We need 1,000 a year of an arm that carries one rear motor of a small quadcopter, and the same piece must fit left and right. Taking the motor's axis as the datum, the motor has four M2 holes on a 12 mm circle at 45 degrees to the arm and needs a 5 mm opening for its shaft end; on a straight line from there an M2 screw lies at 80.2 mm and an M3 screw at 106.0 mm, where two plates clamp the arm, and for packing it swings about the M2 screw with the M3 removed. The motor lifts 6 N, a push-on guard has to locate on the tip, and the arm must be light and must not conduct.

Bending governs. At the M2 screw the moment is 6 × 80.2 = 481 N mm. The arm is 9.4 mm wide there, or 7.3 mm net of the hole, and 4 mm thick, which gives 481 / 19.5 = 25 MPa. Phenolic laminate bears that and does not conduct.

Stiffness sets the thickness. At a modulus near 8 GPa the tip rises about 3 mm, and a 3 mm arm would rise about 7 mm.

The arm tapers to 6.4 mm at a neck 13.2 mm from the motor, where only 79 N mm is left. It then widens to a 14.5 mm pad for the motor. Two horns at the tip, with a hollow between them, give the guard something to key into.

The root runs 4.7 mm past the M3 screw, so that hole is closed and two screws fix the arm's direction. The flat, symmetric outline is drilled and routed in one set-up and fits either side.

The model, in CadQuery:

```python
"""Rear arm."""

from math import asin, atan2, cos, hypot, radians, sin, sqrt, tau
import cadquery as cq

ARM_T = 4
WHEELBASE, MOTOR_ROWS, FRONT_TRACK = 208, 134.6, 170  # the 5.2 inch propellers of one side pass each other
FRONT_MOTOR = (-66.8, FRONT_TRACK / 2)
REAR_MOTOR = (FRONT_MOTOR[0] + MOTOR_ROWS, sqrt(WHEELBASE**2 - MOTOR_ROWS**2) - FRONT_TRACK / 2)
MIDDLE_POST = (-17, 10)
M2_HOLE = 2.2
PIVOT_HOLE = 2.1
M3_HOLE = 3.1
REAR_ROOT = 25.8
ROOT_W, NECK_W, ROOT_R = 9.4, 6.4, 2
ROOT_TAIL = 4.7  # the root runs on past a closed hole for the post's screw, so two screws pin each arm
MOTOR_CIRCLE, SHAFT_HOLE, TIP_LOBE_R = 12, 5, 3  # 14xx and 15xx motors: 4 x M2 on a 12 mm circle
MOTOR_HOLE = MOTOR_CIRCLE / 2 * cos(radians(45))
TIP_HORN = [(8.8, 0, -1.8), (8.9, 4.3, 1.9), (MOTOR_HOLE, MOTOR_HOLE, TIP_LOBE_R), (0, 8.7, -2.5)]
TIP_HEEL = (-MOTOR_HOLE, MOTOR_HOLE, TIP_LOBE_R)
NECK_X, NECK_R = -13.2, 8

REAR_L = hypot(REAR_MOTOR[0] - MIDDLE_POST[0], REAR_MOTOR[1] - MIDDLE_POST[1])


def mirrored(half):
    """A whole outline from its +y half, given from the +x end."""
    return [*half, *((x, -y, r) for x, y, r in reversed(half) if y)]


def outline(circles):
    """The closed wire around a row of circles and their tangents, taken anticlockwise. Radius 0 is a sharp corner."""
    following = circles[1:] + circles[:1]
    headings = [atan2(v - y, u - x) + asin((r - s) / hypot(u - x, v - y)) for (x, y, r), (u, v, s) in zip(circles, following)]

    def touch(circle, heading):
        return circle[0] + circle[2] * sin(heading), circle[1] - circle[2] * cos(heading)

    wire = cq.Workplane("XY").moveTo(*touch(circles[0], headings[-1]))
    for circle, after, come, go in zip(circles, following, headings[-1:] + headings, headings):
        if circle[2]:
            turn = (go - come) % tau if circle[2] > 0 else -((come - go) % tau)
            wire = wire.threePointArc(touch(circle, come + turn / 2), touch(circle, go))
        wire = wire.lineTo(*touch(after, go))
    return wire.close()


pivot, end = REAR_ROOT - REAR_L, -REAR_L - ROOT_TAIL
edge = [
    *TIP_HORN,
    TIP_HEEL,
    (NECK_X, NECK_W / 2 + NECK_R, -NECK_R),
    (pivot, ROOT_W / 2 - ROOT_R, ROOT_R),
    (end + ROOT_R, ROOT_W / 2 - ROOT_R, ROOT_R),
]

result = (
    outline(mirrored(edge))
    .extrude(ARM_T)
    .faces(">Z")
    .workplane(origin=(0, 0, ARM_T))
    .hole(SHAFT_HOLE)
    .polarArray(MOTOR_CIRCLE / 2, 45, 360, 4)
    .hole(M2_HOLE)
    .pushPoints([(pivot, 0)])
    .hole(PIVOT_HOLE)
    .pushPoints([(-REAR_L, 0)])
    .hole(M3_HOLE)
)
```
